- Upright in a vanity's front frame, between the drawer stack and a cupboard. It covers the front edge of a divider panel.
- Measure heights from its foot, which stands on the bottom rail and the floor board, and depths from the frame's face.
- Two rails cross here in one piece, flush with the face and 18 mm thick: one from 504 to 524 mm, one from 662 to 688 mm, the top of the case.
- The divider is 18 mm thick. Its front edge lies 40 mm back and has 8 mm holes, 16 mm deep, at 30, 335 and 635 mm.
- Drawer slides on one side and hinge plates on the other lie across the joint with the divider and need flat faces.
- Inset doors and drawers close beside it with 3 mm gaps.
- Humid room; 2,000 a year.

The rails must run through unbroken, so the stile gives way to them. It is 40 mm deep and housed 18 mm from the front at each rail, which leaves 22 mm of wood running behind. An upright only as thick as the rails would be cut right through.

It is 18 mm wide, like the divider, so slides and hinge plates lie flat across the joint. The length is 688 mm. The middle housing is 20.2 mm high to let a 20 mm rail in with glue. The top one is open upward.

Pine is enough, as the rails and the divider carry the load. It is crosscut, housed, and bored in a jig with three 8 mm holes, 16 mm deep, in its back edge. Dowels there line it up with the divider while the glue sets. Paint follows once the case is together.

The model, in CadQuery:

```python
"""Inner stile. Heights count from the case's underside, 20 mm below the stile's foot; depths from the face of the front posts, 8 mm in front of the frame's face."""

import cadquery as cq

HEIGHT = 889
STONE = 18
LEG_H = 163
CASE_H = HEIGHT - STONE - LEG_H
BOARD = 18
FACE = 8  # the posts stand this far proud of the front frame
RAIL, TOP_RAIL, LOWER_H = 20, 26, 504
WAIST = RAIL + LOWER_H  # underside of the waist rail
INNER_STILE_D = 40
DOWEL_D = 8
HALVED = 16
STILE_DOWELS_Z = [50, 355, 655]
FIT = 0.2
BEHIND = (True, False, False)

LAPS = [(WAIST, RAIL + FIT), (CASE_H - TOP_RAIL, TOP_RAIL)]  # foot and height of the rails' housings

stile = cq.Workplane("XY", origin=(0, FACE, RAIL)).box(
    BOARD, INNER_STILE_D, CASE_H - RAIL, centered=BEHIND
)
for z, height in LAPS:
    stile = stile.cut(
        cq.Workplane("XY", origin=(0, FACE, z)).box(BOARD, BOARD, height, centered=BEHIND)
    )

dowel_holes = (
    cq.Workplane("XZ", origin=(0, FACE + INNER_STILE_D, 0))
    .pushPoints([(0, z) for z in STILE_DOWELS_Z])
    .circle(DOWEL_D / 2)
    .extrude(HALVED)
)

result = stile.cut(dowel_holes)
```
